Fitters plug in a motor, an encoder and a brake through a window under a robot's elbow. The window needs a lid that keeps fingers off the 200 V plug and dust out.

Datum: the sunk seat's flat face, with z along the elbow and x across from its middle. The seat is 40 wide, from z 57 to 121, with corners of 6.5 radius. The window in it is 32 wide, from z 66 to 112. Two M3 threads lie on the middle line at z 61.5 and 116.5, in aluminium 4.5 thick. The elbow is earthed. On the middle line, the elbow's white painted skin stands at least 2.5 mm above the seat.

The lid carries no load beyond a knock by hand. It is opened only for repairs. Indoors, 0 to 40 °C; 1,200 a year.

With no load to carry, this is a plain laser-cut sheet. I take 1.21 mm DC01, painted white like the elbow. Steel this thin stays flat between two screws 55 mm apart, and on the middle line it lies below the skin.

The outline is the seat's less 0.3 mm all round: 39.4 x 63.4 mm with 6.2 mm corners. That gap leaves room for paint on both parts. The lid then overlaps the window by 3.7 mm at the sides and 8.7 mm at the ends.

Two Ø3.4 holes on the middle line match the threads. M3 x 6 button screws have 4.8 mm left under the sheet, which uses the full 4.5 mm of aluminium. There are no bends and no tapped holes, so the sheet goes from the laser to paint.

Painted all over, the lid would have no sure earth: paint would lie under both screw heads, and a chafed 200 V lead could make the steel live. So a masking dot keeps paint off a 7 mm circle round the hole at z 61.5, on the outer face. There the 5.7 mm screw head bears on bare steel and joins the lid to the elbow through its thread. The lid would also fit with its inner face out, so the fitter looks for the bare ring, 0.65 mm wide, round the head. A meter from that ring to the robot's earth proves the joint, and a smear of grease then keeps rust off.

The part in build123d (millimetres):

```python
"""Elbow hatch. It is drawn lying flat: y here is the brief's z, along the elbow, and z = 0 is the seat's face, with the sheet rising out of it."""

import math
from collections import namedtuple
from types import SimpleNamespace as Sizes
from build123d import *

J2_HEIGHT = 345
ARM_LENGTH = 305
FOREARM_LENGTH = 300
J4_SEAM = 164.5
J5_AT = FOREARM_LENGTH - J4_SEAM
BED = 12.7  # the plate that the robot is bolted to
SIDES = (1, -1)
ON_AXIS = ((0, 0),)
TIGHT = 0.02  # of a dowel in its seat
LEAD_IN = 0.5
PITCH = {2: 0.4, 2.5: 0.45, 3: 0.5, 4: 0.7, 5: 0.8, 6: 1, 10: 1.5, 16: 1.5}  # M16 is a fine thread
CLEARANCE = {2: 2.4, 2.5: 2.9, 3: 3.4, 4: 4.5, 5: 5.5, 10: 11}
SUNK_HEAD = {3: (6.72, 1.86, 2), 4: (8.96, 2.48, 2.5), 5: (11.2, 3.1, 3)}
OUTPUT_PIN = Sizes(d=4, head=6, length=12, sunk=5, collar=())  # its head seats on the link
WRIST_PIN = Sizes(d=4, head=4, length=12, sunk=5, collar=())  # the wrist's hole is blind too
UNIT_25 = Sizes(od=115, flange=9, pcd=102, screws=12, m=4, start=15, body=90, spigot=90, depth=27.5, top=17, output=21, out_from=2.3, out_d=76, out_pcd=57,
                out_angles=range(15, 360, 30), pins=(0,), pin=OUTPUT_PIN, out_m=4, out_depth=6, shaft=35, in_d=42, in_end=-33.5, in_pcd=35.5, bore=29, grams=(1428, 420, 200))
UNIT_20 = Sizes(od=95, flange=8, pcd=84, screws=12, m=3, start=15, body=74, spigot=74, depth=25.5, top=15, output=19, out_from=2.3, out_d=62, out_pcd=46,
                out_angles=[22.5 + 45 * k for k in range(8)], pins=(0,), pin=OUTPUT_PIN, out_m=4, out_depth=6, shaft=26, in_d=34, in_end=-31.5, in_pcd=27.5, bore=21, grams=(938, 276, 95))
FLAT_17 = Sizes(od=66, flange=6.5, pcd=60.5, screws=6, m=2.5, start=30, body=55, spigot=0, depth=0, top=12, output=20, out_from=7, out_d=45, out_pcd=39,
                out_angles=(-24, 0, 24, 156, 180, 204), pins=(138,), pin=WRIST_PIN, out_m=3, out_depth=7.5, shaft=16, in_d=8, in_end=-4.5, in_pcd=0, bore=0, grams=(215, 155, 13))
MOTOR_400 = Sizes(watts=400, torque=1.27, square=60, corner=38.5, body=68, stack=24, length=95, cap=44, pilot=50, pcd=70, m=5, shaft=14, reach=19, socket=21, grams=(1350, 350))
MOTOR_200 = Sizes(watts=200, torque=0.64, square=54, corner=34, body=59, stack=18, length=84, cap=40, pilot=44, pcd=60, m=4, shaft=11, reach=20, socket=19, grams=(950, 230))
MOTOR_50 = Sizes(watts=50, torque=0.16, square=40, corner=26.5, body=40, stack=12, length=55, cap=30, pilot=30, pcd=46, m=3, shaft=8, reach=17, socket=14.5, grams=(420, 26))
Ball = namedtuple("Ball", "bore od width ball balls")
BEARING_60, BEARING_50, BEARING_40 = Ball(60, 78, 10, 4.5, 28), Ball(50, 65, 7, 3.75, 26), Ball(40, 52, 7, 3, 26)
J1_BELT = Sizes(pitch=5, length=330, width=9, driven=36, driver=36, at=1.5)
J2_BELT = Sizes(pitch=5, length=375, width=9, driven=36, driver=24, at=10.3, start=-3.5, end=15.5)
J3_BELT = Sizes(pitch=5, length=410, width=9, driven=27, driver=19, at=10.3, start=-2, end=15.2)
J5_BELT = Sizes(pitch=3, length=213, width=6, driven=26, driver=25, at=-0.7)


def ring(pcd, angles, centre=(0, 0)):
    """Spots on a bolt circle."""
    return [(centre[0] + pcd / 2 * math.cos(math.radians(a)), centre[1] + pcd / 2 * math.sin(math.radians(a))) for a in angles]


def spaced(count, start=0):
    return [start + k * 360 / count for k in range(count)]


def corners(u0, u1, v0, v1, r):
    """The four corner circles of a rounded rectangle."""
    return [(u0 + r, v0 + r, r), (u1 - r, v0 + r, r), (u1 - r, v1 - r, r), (u0 + r, v1 - r, r)]


def pitch_radius(belt, teeth):
    return teeth * belt.pitch / math.tau


def centres(belt):
    """The distance between the pulleys of an endless belt."""
    large, small = pitch_radius(belt, belt.driven), pitch_radius(belt, belt.driver)
    free = belt.length - math.pi * (large + small)
    return (free + math.sqrt(free ** 2 - 8 * (large - small) ** 2)) / 4


BOLT_PITCH = 106
BOLTS = [(a * BOLT_PITCH / 2, b * BOLT_PITCH / 2) for a in SIDES for b in SIDES]
BED_PLATE = Sizes(half=88, front=-80, back=150, corner=40, spots=[(side * 72, y) for side in SIDES for y in (20, 110)])
FOOT_DOWELS = [(side * 58, -32) for side in SIDES]  # a diamond pin and a round pin
FOOT_PIN = Sizes(d=6, head=6, length=20, sunk=10, collar=(8, 2))  # the diamond pin's collar seats on the bed plate, in a recess of the foot
BOX_HALF = 45
BOX_TOP = 165
BOX_CORNER = 8
J1_MOTOR_AT = (0, centres(J1_BELT))
MOTOR_PLATE = Sizes(t=6.35, half=31, front=43, back=129, corner=5)  # plate and posts are aluminium, and lead the motor's heat into the casting
POST = Sizes(length=46.5, section=(15.875, 22.225), m=5, thread=11, seat=164, seat_width=11.14, places=[(side * 18, 117.5) for side in SIDES], holes=[(0, side * 6.5) for side in SIDES])
POST_SPOTS = [(x + u, y + v) for x, y in POST.places for u, v in POST.holes]
BOTTOM_PLATE = Sizes(d=119, t=3.42, recess=5.5, spots=ring(111, spaced(4, 45)))
BRACKET = Sizes(t=3.42, radius=3.5, half=29, face=-28, toe=-2, top=47, clamp=38, spots=[(side * 18, -11) for side in SIDES])
REAR_PLATE = Sizes(t=4.76, margin=0.5, spots=[(side * 39.5, z) for side in SIDES for z in (18, 82, 146)])
CONNECTOR_HEIGHT = 30
CONNECTOR = Sizes(at=(0, CONNECTOR_HEIGHT), flange=(70, 38, 4), body=(54, 30), pins=(12, 6), out=18, tail=10, spots=[(a * 31, CONNECTOR_HEIGHT + b * 13) for a in SIDES for b in SIDES])
CELL_HEIGHT = 125
HOLDER = Sizes(at=(0, CELL_HEIGHT), size=(58, 33, 13), ear=3, cell=(14.3, 50.3), bay=14.6, pitch=15.6, spots=[(0, CELL_HEIGHT + side * 20.5) for side in SIDES])
CELL_HATCH = Sizes(t=3.42, half=34, window=(30, 25.5), spots=[(a * 20, CELL_HEIGHT + b * 29.5) for a in SIDES for b in SIDES])
AIR_INLET, EARTH_STUD = (-24, 56.5), (24, 57)
BOARD = Sizes(at=(0, 81), size=(64, 36), t=1.6, corner=3, hole=3.2, standoff=10, shank=4.2, spots=[(a * 28, b * 14) for a in SIDES for b in SIDES])
J2 = Sizes(z=J2_HEIGHT, unit=UNIT_25, bearing=BEARING_60, belt=J2_BELT, motor=MOTOR_400, motor_at=(0, J2_HEIGHT - centres(J2_BELT)), motor_face=38, motor_seat=(37.3, 31.5),
           radius=63, face=44.5, floor=49.5, seat=57, side=42, fork=(44.2, 271, 8.2), hole=65, pocket={1: 45, -1: 42.5}, channel={1: 32, -1: 29}, channel_floor={1: 49.5, -1: 52.5},
           lanes=[(48, corners(-38.5, 38.5, 228, 277, 6.5)), (42.5, corners(-38.5, 38.5, 228, 259, 6.5))], pcd=78, cup=96, cup_hole=62, journal=84, journal_pcd=75, journal_bore=52,
           stop=Sizes(radius=50.5, angle=42, span=50, width=14.3, depth=10, pad=Sizes(width=12, t=9.53, length=18), pin=(8, 24), pins=(-8, 8), m=5, screw=16, pcd=99, screws=(-20, 20)),
           swing=(-120, 120), clamp=(0, 296), anchor=21.5, cover_from=196, cover_screws=[(0, 396), (44, 318), (-44, 318), (41.5, 255), (-41.5, 255)])
J3_MOTOR_Y = 21
J3 = Sizes(z=ARM_LENGTH, unit=UNIT_20, bearing=BEARING_50, belt=J3_BELT, motor=MOTOR_200, motor_face=34, motor_seat=(31.3, 30.3),
           motor_at=(J3_MOTOR_Y, ARM_LENGTH - math.sqrt(centres(J3_BELT) ** 2 - J3_MOTOR_Y ** 2)),
           radius=53, face=41.5, floor=46.5, seat=52, side=39, fork=(41.2, 202, 8.2), hole=55, pocket={1: 39, -1: 36.5}, channel={1: 27, -1: 28}, channel_floor={1: 46.5, -1: 46.5},
           lanes=[(45, corners(-22, 10, 155, 203, 6.5)), (45, corners(-18, 10, 129.5, 170, 6.5)), (40.5, corners(-18, 10, 129.5, 160, 6.5))],
           pcd=66, cup=80, cup_hole=50, journal=72, journal_pcd=64, journal_bore=43,
           stop=Sizes(radius=43.5, angle=25, span=32, width=11.14, depth=7.5, pad=Sizes(width=9, t=6.35, length=11), pin=(6, 20), pins=(0,), m=4, screw=12, pcd=87, screws=(-10.5, 10.5)),
           swing=(-125, 155), clamp=(11, 228), anchor=18, cover_from=125, cover_screws=[(-42.5, 310), (22, 342), (43, 253), (-26, 237), (47, 200), (-21, 150)])
STOP = Sizes(beyond=0.5, room=0.5, pad_play=0.05, pad_corner=0.5, head_room=0.5)  # degrees past the range; round the shoe; round a pad
VALVE_HATCH = Sizes(t=3.42, floor=35, pad=29, half=24.5, z=(64.5, 123.5), window=(16.5, 67.5, 120.5), corner=4.4, spots=[(side * 20.5, z) for side in SIDES for z in (74, 112)])
VALVE = Sizes(x=(-14, 14), y=(VALVE_HATCH.floor - 28, VALVE_HATCH.floor), z=(70, 118), spots=[(0, 79), (0, 109)], thread=9, plug=(7, 110),
              ports=[(-7, 110), (-7, 76), (-7, 86), (7, 76), (7, 86)])
ELBOW_HATCH = Sizes(t=1.21, floor=-29, pad=-24.5, half=20, z=(57, 121), window=(16, 66, 112), corner=6.5, spots=[(0, 61.5), (0, 116.5)])  # under the elbow, over the J4 plugs
J5 = Sizes(z=J5_AT, unit=FLAT_17, bearing=BEARING_40, belt=J5_BELT, motor=MOTOR_50, motor_at=(0, J5_AT - centres(J5_BELT)), motor_face=24,
           face=24.5, floor=29.5, seat={1: 36.5, -1: 31}, side=23, fork=(24.5, 94, 5.7), hole=52.5, pocket={1: 33.5, -1: 32.5}, channel={1: 29, -1: 29}, channel_floor={1: 29.5, -1: 29.5},
           journal=64, journal_pcd=58, journal_bore=35, journal_flange=2.5, journal_m=2.5, jacks=(0, 180), zero=(0, -36.5),
           stop=Sizes(radius=32, angle=270, span=14, width=6.38, depth=4, pad=Sizes(width=5, t=3.42, length=6), m=2.5, screws=(-15, 15)), swing=(-120, 120),
           cover_from=26, cover_screws=[(-14, 169), (35, 100), (-35, 100), (31, 36), (-31, 36)])
AIR_PORT = Sizes(m=10, pitch=1, flats=12, hexagon=5, high=8, thread=16.5, tail=19.5, collet=8, tube=4, grip=12.5, seat=40.5, seat_d=14.5, boss=28.5,
                 spots=[(-10.5, 29), (-19.5, 44), (7, 29), (16, 44)])  # under the forearm
COVER = Sizes(wall=2, gap=0.3, end_gap=0.8, land=0.5, floor=1.5, room=0.7)  # the seam at the lower end has room for the gate's vestige, and the rim ends in a land


def at(side, height, spot=(0, 0)):
    """A place whose z looks out of one side, such as "-X"; spot lies on the two other axes."""
    k, origin, normal = "XYZ".index(side[1]), list(spot), [0, 0, 0]
    origin.insert(k, height)
    normal[k] = int(side[0] + "1")
    return Plane(origin, x_dir=(1, 0, 0) if k else (0, 1, 0), z_dir=normal).location


def tangents(circles):
    """The direction from each circle's centre to the tangent that leads on to the next circle."""
    return [math.atan2(b[1] - a[1], b[0] - a[0]) - math.acos((a[2] - b[2]) / math.dist(a[:2], b[:2])) for a, b in zip(circles, [*circles[1:], circles[0]])]


def hull(circles):
    """The face stretched round circles (u, v, radius), which are listed anticlockwise."""
    def rim(circle, way):
        return Vector(circle[0] + circle[2] * math.cos(way), circle[1] + circle[2] * math.sin(way))

    if len(circles) == 1:
        return Face(Wire.make_circle(circles[0][2], Plane((*circles[0][:2], 0))))
    ways, edges = tangents(circles), []
    for circle, after, start, end in zip(circles, [*circles[1:], circles[0]], [ways[-1], *ways], ways):
        edges.append(Edge.make_three_point_arc(rim(circle, start), rim(circle, start + (end - start) % math.tau / 2), rim(circle, end)))
        edges.append(Edge.make_line(rim(circle, end), rim(after, end)))
    return Face(Wire(edges))


def arc_slot(centre, radius, start, sweep, width):
    angles = (start, start + sweep / 2, start + sweep)
    outer, inner = ring(2 * radius + width, angles, centre), ring(2 * radius - width, angles, centre)
    first, _, last = ring(2 * radius, angles, centre)
    return Face(Wire([Edge.make_three_point_arc(*points) for points in (
        outer, (outer[2], *ring(width, [start + sweep + 90], last), inner[2]), inner[::-1], (inner[0], *ring(width, [start - 90], first), outer[0]))]))


def prism(axis, face, start, end):
    plane, way = {"X": (Plane.YZ, Vector(1, 0, 0)), "Y": (Plane.XZ, Vector(0, 1, 0)), "Z": (Plane.XY, Vector(0, 0, 1))}[axis]
    return Solid.extrude(Pos(way * start) * (plane * face), way * (end - start))


def spun(axis, profile, spot=(0, 0)):
    """A solid of revolution through (radius, height) points."""
    return at("+" + axis, 0, spot) * Solid.revolve(Face(Wire.make_polygon([(r, 0, h) for r, h in profile])), 360, Axis.Z)


Cut = namedtuple("Cut", "name kind axis top floor size spots fine", defaults=[ON_AXIS, None])


def pitch_of(cut):
    return cut.fine or PITCH[cut.size]


def cutters(cut):
    """The solids that a feature takes away."""
    _, kind, axis, top, floor, size, spots, _ = cut
    way = 1 if top > floor else -1
    if kind in ("face", "pocket", "back pocket"):
        return [prism(axis, Pos(*spot) * hull(size), top, floor) for spot in spots]
    if kind in ("groove", "back groove"):
        return [prism(axis, arc_slot(spot, *size), top, floor) for spot in spots]
    if kind == "ring":
        profile = [(size[0] / 2, top), (size[1] / 2, top), (size[1] / 2, floor), (size[0] / 2, floor)]
    elif kind == "bore":
        profile = [(0, top), (size / 2 + LEAD_IN, top), (size / 2, top - way * LEAD_IN), (size / 2, floor), (0, floor)]
    elif kind == "bevel":
        profile = [(size / 2 - abs(top - floor), top), (size / 2 + 1, top), (size / 2 + 1, floor), (size / 2, floor)]
    elif kind == "ream":
        drilled, bottom = round(size - 0.2, 1) / 2, floor - way * 0.6
        profile = [(0, top), (size / 2 + 0.3, top), (size / 2, top - way * 0.3), (size / 2, floor), (drilled, floor), (drilled, bottom), (0, bottom)]
    elif kind == "tap":
        core, bottom = (size - pitch_of(cut)) / 2, floor - way * 2 * pitch_of(cut)
        profile = [(0, top), (size / 2, top), (size / 2, floor), (core, floor), (core, bottom), (0, bottom)]
    elif kind == "sink":
        profile = [(0, top), (size / 2, top), (size / 2, floor), (0, floor - way * size / 2)]
    else:
        profile = [(0, top), (size / 2, top), (size / 2, floor), (0, floor)]
    return [spun(axis, profile, spot) for spot in spots]


def machine(cuts):
    """Takes features out of the part that is being built."""
    add([solid for cut in cuts for solid in cutters(cut)], mode=Mode.SUBTRACT)


def motor_spots(motor, centre=(0, 0)):
    return ring(motor.pcd, spaced(4, 45), centre)


def pad_angle(stop):
    """From the centre of a groove's round end to the face of its pad."""
    return math.degrees((stop.pad.length - stop.width / 2) / stop.radius)


def hatch_outline(hatch, inset):
    (low, high), half = hatch.z, hatch.half
    return corners(inset - half, half - inset, low + inset, high - inset, hatch.corner - inset)


def pad_outline(stop):
    """A pad fills the groove's round end, which is on the origin, and narrows toward +y, so that it has room to spread; the hinge lies toward -x."""
    corner, face = STOP.pad_corner, Pos(-stop.radius, 0) * Rot(0, 0, pad_angle(stop)) * Pos(stop.radius, -STOP.pad_corner)
    return [(0, 0, stop.width / 2 - STOP.pad_play), *((*tuple((face * Pos(side * (stop.pad.width / 2 - corner), 0)).position)[:2], corner) for side in SIDES)]


REAR = (BOX_HALF - REAR_PLATE.margin, REAR_PLATE.margin, BOX_TOP - REAR_PLATE.margin)
BOARD_SPOTS = [(BOARD.at[0] + x, BOARD.at[1] + y) for x, y in BOARD.spots]
CUT_OUT = corners(-CONNECTOR.body[0] / 2 - 0.3, CONNECTOR.body[0] / 2 + 0.3, CONNECTOR.at[1] - CONNECTOR.body[1] / 2 - 0.3, CONNECTOR.at[1] + CONNECTOR.body[1] / 2 + 0.3, 3)
Plate = namedtuple("Plate", "t outline windows cuts")


def round_cells(wide, high):
    return corners(-wide, wide, CELL_HEIGHT - high, CELL_HEIGHT + high, 4)


PLATES = {
    "Bed plate": Plate(BED, corners(-BED_PLATE.half, BED_PLATE.half, BED_PLATE.front, BED_PLATE.back, BED_PLATE.corner), [],
                       [Cut("robot bolts", "tap", "Z", BED, -0.5, 10, BOLTS), Cut("table bolts", "drill", "Z", BED, -0.5, 9, BED_PLATE.spots),
                        Cut("dowels", "ream", "Z", BED, -0.5, FOOT_PIN.d - TIGHT, FOOT_DOWELS)]),
    "Bottom plate": Plate(BOTTOM_PLATE.t, [(0, 0, BOTTOM_PLATE.d / 2)], [[(*spot, CLEARANCE[3] / 2)] for spot in BOTTOM_PLATE.spots + BRACKET.spots], []),
    **{f"{axis} stop pad": Plate(joint.stop.pad.t, pad_outline(joint.stop), [], []) for axis, joint in (("J2", J2), ("J3", J3), ("J5", J5))},
    "Elbow hatch": Plate(ELBOW_HATCH.t, hatch_outline(ELBOW_HATCH, COVER.gap), [[(*spot, CLEARANCE[3] / 2)] for spot in ELBOW_HATCH.spots], []),
    "Valve hatch": Plate(VALVE_HATCH.t, hatch_outline(VALVE_HATCH, COVER.gap), [],
                         [Cut("screws", "drill", "Z", VALVE_HATCH.t, -0.5, CLEARANCE[m], spots) for m, spots in ((3, VALVE_HATCH.spots), (4, VALVE.spots))]),
    "Rear plate": Plate(REAR_PLATE.t, corners(-REAR[0], *REAR, BOX_CORNER - REAR_PLATE.margin), [CUT_OUT, round_cells(*CELL_HATCH.window)],
                        [Cut("plate screws", "drill", "Z", REAR_PLATE.t, -0.5, CLEARANCE[4], REAR_PLATE.spots),
                         Cut("standoffs", "drill", "Z", REAR_PLATE.t, -0.5, BOARD.shank, BOARD_SPOTS),
                         *(Cut("threads", "tap", "Z", REAR_PLATE.t, -0.5, m, spots) for m, spots in ((3, CONNECTOR.spots + CELL_HATCH.spots), (4, [EARTH_STUD]))),
                         Cut("air port", "tap", "Z", REAR_PLATE.t, -0.5, AIR_PORT.m, [AIR_INLET], AIR_PORT.pitch)]),
    "Cell hatch": Plate(CELL_HATCH.t, round_cells(CELL_HATCH.half, CELL_HATCH.half), [],
                        [Cut("hatch screws", "drill", "Z", CELL_HATCH.t, -0.5, CLEARANCE[3], CELL_HATCH.spots),
                         Cut("holder screws", "tap", "Z", CELL_HATCH.t, -0.5, 3, HOLDER.spots)]),
    "Motor plate": Plate(MOTOR_PLATE.t, corners(-MOTOR_PLATE.half, MOTOR_PLATE.half, MOTOR_PLATE.front - 2, MOTOR_PLATE.back, MOTOR_PLATE.corner),
                         [[(*J1_MOTOR_AT, MOTOR_400.pilot / 2 + 0.1)]],
                         [Cut("post screws", "drill", "Z", MOTOR_PLATE.t, -0.5, CLEARANCE[POST.m], POST_SPOTS),
                          Cut("motor screws", "drill", "Z", MOTOR_PLATE.t, -0.5, CLEARANCE[MOTOR_400.m], motor_spots(MOTOR_400, J1_MOTOR_AT)),
                          Cut("motor screws", "sink", "Z", MOTOR_PLATE.t + 0.5, MOTOR_PLATE.t, SUNK_HEAD[MOTOR_400.m][0], motor_spots(MOTOR_400, J1_MOTOR_AT))])}
name = "Elbow hatch"  # painted, but for a 7 mm circle round the hole at y = 61.5, on the outer face (z = 1.21): the screw's head earths the lid there

sheet = PLATES[name]
with BuildPart() as plate:
    with BuildSketch():
        add(hull(sheet.outline))
        for window in sheet.windows:
            add(hull(window), mode=Mode.SUBTRACT)
    extrude(amount=sheet.t)
    if sheet.cuts:
        machine(sheet.cuts)

result = plate.part
```
